A 3 g solar panel has to be fixed on top of a toy car by a pupil, without tools and without waiting. One per car, 50,000 a year.

From the panel's centre, x across and y forward: its board is 25 mm wide and 30 long, with a flat underside. Solder lands, 2.5 mm square and 0.1 mm thick, sit under the two rear corners. A lead of 0.9 mm diameter leaves each, and one of them crosses under the panel along its rear edge.

The deck below is flat acrylic with an opening 10 mm wide, from y = -15.8 to 13.2, centred across the car. There is deck on both sides to x = ±15.

A child may lean on the panel with 50 N. The car stands on a sunny sill at up to 50 °C.

The leads set the thickness. A 0.1 mm land and a 0.9 mm lead need 1.0 mm under the board, so 1.5 mm of foam leaves 0.5 mm to spare. Double-sided polyethylene foam tape holds at once and needs no glue.

The pad is 20 x 22 mm, die-cut with 0.5 mm corners. Its rear edge ends 4 mm short of the panel's, which leaves the lands and the crossing lead free. It bridges the opening and sticks to the deck in two strips of 5 x 22 mm, 220 mm² in all, plenty for a 3 g panel.

A 50 N hand presses those strips with 0.23 MPa. The foam will squash under that, so its recovery, and the lead beneath the panel, need a test, as does the adhesive on a hot sill.

The model, in build123d:

```python
"""Panel tape."""

from build123d import *

TAPE_R = 0.5
PANEL_TAPE, PANEL_TAPE_T = (20.0, 22.0), 1.5  # thick enough for the leads to pass under the panel
size = PANEL_TAPE
thickness = PANEL_TAPE_T

with BuildPart() as pad:
    with BuildSketch():
        RectangleRounded(*size, TAPE_R)
    extrude(amount=thickness)

result = pad.part
```
